- Closes the motor end of a greased planetary gearbox, so that the first planets cannot wander out. One per gearbox, 1,500 a year.
- Datum: the rear end of the ring gear's teeth, which are 31.5 mm across their tips. Behind them the housing is bored to 34 mm.
- Three planets, 13.7 mm across with 7 mm bores, circle 9.75 mm from the axis; their faces start 0.3 mm in front of the datum.
- A 1.5 mm thick retaining ring for a 34 mm bore lies behind this part. Its groove is placed to suit.
- The motor's sun gear, 7.8 mm over its tips, is pushed through from behind at assembly.
- The planets orbit at up to 3,270 rpm. They are spur gears, so they give only stray thrust.

Stray thrust needs little strength, but the planets rub on this face, so it must be hard and flat. A plain washer laser-cut from hardened 1 mm spring strip gives both, with no heat treatment afterwards to warp it.

The outside is 33.6 mm, which drops into the 34 mm bore with 0.2 mm all round. It overlaps the tips of the ring gear's teeth by about 1 mm, so the tooth ends are its shoulder and the retaining ring shuts it in from behind.

The hole is 10 mm. The 7.8 mm sun passes with 1.1 mm to spare on each side. The planets' bores come no nearer to the axis than 6.25 mm, so the washer also covers them and keeps their needle cages in.

CAD program (CadQuery, mm):

```python
"""End washer. z = 0 is its rear face, 1 mm behind the rear end of the ring gear's teeth; z runs forward, into the gearbox."""

import cadquery as cq

END_WASHER_D = 33.6
END_WASHER_THICK = 1
END_WASHER_BORE = 10

result = (
    cq.Workplane("XY")
    .circle(END_WASHER_D / 2)
    .circle(END_WASHER_BORE / 2)
    .extrude(END_WASHER_THICK)
)
```
